Two servo drives sit in the middle of a driverless cart, above its two wheel motors. This part carries them and takes their heat. Dimensions are from the middle of the bay.

- Support: two cross members 40 mm wide, their tops flat over the middle 32 mm, centred 170 mm ahead and behind. Each has two M6 threads, 50 mm to either side.
- Each drive weighs 0.6 kg. Its body is 150 × 96 mm, its feet are 180 mm wide overall, and it is held by four M4 screws on 166 × 70 mm. It is screwed down from above.
- Heat: about 20 W from each drive at full load.
- Motor leads up to 7 mm thick come up from below, centred as far as 81 mm to either side of the middle. They move with the motors and must not chafe. The drives' motor sockets are on one long side.
- Room: 205 mm ahead and behind, 225 mm to either side.
- Indoors, up to 35 °C. 20 a year.

Heat and threads settle this plate. I choose 4 mm 5052 aluminium, which spreads heat from under the drives far better than steel, and which holds more than five turns of M4 thread, so the drives need no nuts underneath.

The plate is 250 × 376 mm and reaches 18 mm past the screw lines on the cross members. Four 7 mm holes leave play for the M6 screws of a welded frame.

The drives stand 105 mm ahead and behind, with their motor sockets facing the middle. Between them is a window, 180 × 96 mm, for the moving leads: it clears the outermost by about 5 mm and has 15 mm corner radii.

About 0.077 m² remains on each face, but the drives cover 0.035 m² of the upper one and the cross members 0.016 m² of the lower. At 8 W/m²K, the 0.103 m² left free sheds 0.82 W/K, so 40 W means some 49 K above the air, or 84 °C in a room at 35 °C. What the drives' own cases shed and the cross members draw off is left out. That is an estimate to be tested. Laser cutting and tapping finish the part; it stays bare.

CAD program (CadQuery, mm):

```python
"""Drive plate. Spreads the heat of both servo drives; the motor cables rise through its window."""

import cadquery as cq

PIVOT_CROSS = 170
CROSS_SCREW_X = 50
CARRIER_T = 4
DRIVE_PLATE = (250, 376)
DRIVE_WINDOW = (180, 96)
SERVO_ROW = 105
SERVO_SCREWS = (166, 70)


def grid(size):
    """The four corners of a centred rectangle."""
    return [(sx * size[0] / 2, sy * size[1] / 2) for sx in (-1, 1) for sy in (-1, 1)]


SERVO_SPOTS = [(side * x, side * (SERVO_ROW + y)) for side in (1, -1) for x, y in grid(SERVO_SCREWS)]

window = cq.Workplane("XY").rect(*DRIVE_WINDOW).extrude(CARRIER_T).edges("|Z").fillet(15)

plate = (
    cq.Workplane("XY")
    .rect(*DRIVE_PLATE)
    .extrude(CARRIER_T)
    .edges("|Z")
    .fillet(8)
    .cut(window)
    .faces(">Z")
    .workplane(origin=(0, 0, CARRIER_T))
    .pushPoints(grid((2 * CROSS_SCREW_X, 2 * PIVOT_CROSS)))
    .hole(7)
    .faces(">Z")
    .workplane(origin=(0, 0, CARRIER_T))
    .pushPoints(SERVO_SPOTS)
    .hole(4)
)

result = plate
```
